This is the bottom of a power supply case that rests on the rails of its bay: 8.2 kg in all, slid in and out, and held by hand from below during a swap. It also earths the output connector.

Datum: the underside, at the middle of the front end; mm.
- The side walls' inner faces are 96.6 apart and 442 long. Each brings three M3 countersunk screws, 55, 223 and 391 from the front and 8.5 up. Nuts cannot be reached once the case is shut.
- Front and rear panels start 1.5 above the underside. Their side tabs, and the films on the walls, start 15.5 up.
- An M4 earth stud with a 4 mm shank stands 387 from the front, 7 right of the middle.

Dry indoor air. We build 4,000 a year.

The floor has to meet both walls and give their screws a thread, so it is a channel: a flat web with a 15 mm flange up each side, 0.5 mm short of the tabs and films above.

It is 1.2 mm steel DC01, turret punched, bent and zinc plated. That thickness also passes under the end panels, which start at 1.5 mm.

A thread cut in 1.2 mm sheet would have little more than two turns of M3. Each of the six screw holes is therefore drawn inward into a collar 1.2 mm high, which doubles the thread to 2.4 mm and does the work of a nut. One plain 4 mm hole takes the earth stud.

CAD program (OpenSCAD, mm):

```openscad
// Floor. The brief's datum is at (0, 3, 14) here; x runs to the right, y to the rear and z up.

$fn = 96;

FACE_T = 3;
STUD_D = 4;
T = 1.2;
HALF = 49.5;
FLANGE = 15;
EDGE = 8.5;
FLOOR = 14;
BACK = 445;
INNER = HALF - T;
COLLAR_H = 1.2;
SIDE_SCREWS = [for (y = [58, 226, 394]) [y, FLOOR + EDGE]];
FLOOR_EARTH = [7, 390];  // a stud for the connector's leading earth
eps = 0.01;

// A block between the sides, from bottom to the flanges' edge, with its lower edges rounded.
// As a cutter, it runs over the ends and the top by over.
module channel(half, bottom, radius, over = 0) {
    translate([0, BACK + over, 0])
        rotate([90, 0, 0])
            linear_extrude(BACK - FACE_T + 2 * over)
                hull() {
                    for (side = [-1, 1])
                        translate([side * (half - radius), bottom + radius])
                            circle(radius);
                    translate([-half, bottom + radius])
                        square([2 * half, FLOOR + FLANGE + over - bottom - radius]);
                }
}

// Extruded M3 collars, as high as a nut; each place is a [y, z] on the sides.
module collars(spots) {
    difference() {
        union() {
            children();
            // the rims are rooted halfway into the sheet
            for (side = [0, 1], p = spots)
                mirror([side, 0, 0])
                    translate([INNER - T - COLLAR_H, p[0], p[1]])
                        rotate([0, 90, 0])
                            cylinder(h = COLLAR_H + T / 2, r = (3 + T) / 2);
        }
        for (p = spots)
            translate([0, p[0], p[1]])
                rotate([0, 90, 0])
                    cylinder(h = 2 * HALF, r = 1.5, center = true);
    }
}

module floor_sheet() {
    difference() {
        collars(SIDE_SCREWS)
            difference() {
                channel(INNER, FLOOR, 2 * T);
                channel(INNER - T, FLOOR + T, T, over = eps);
            }
        translate([FLOOR_EARTH[0], FLOOR_EARTH[1], FLOOR - eps])
            cylinder(h = T + 2 * eps, d = STUD_D);
    }
}

floor_sheet();
```
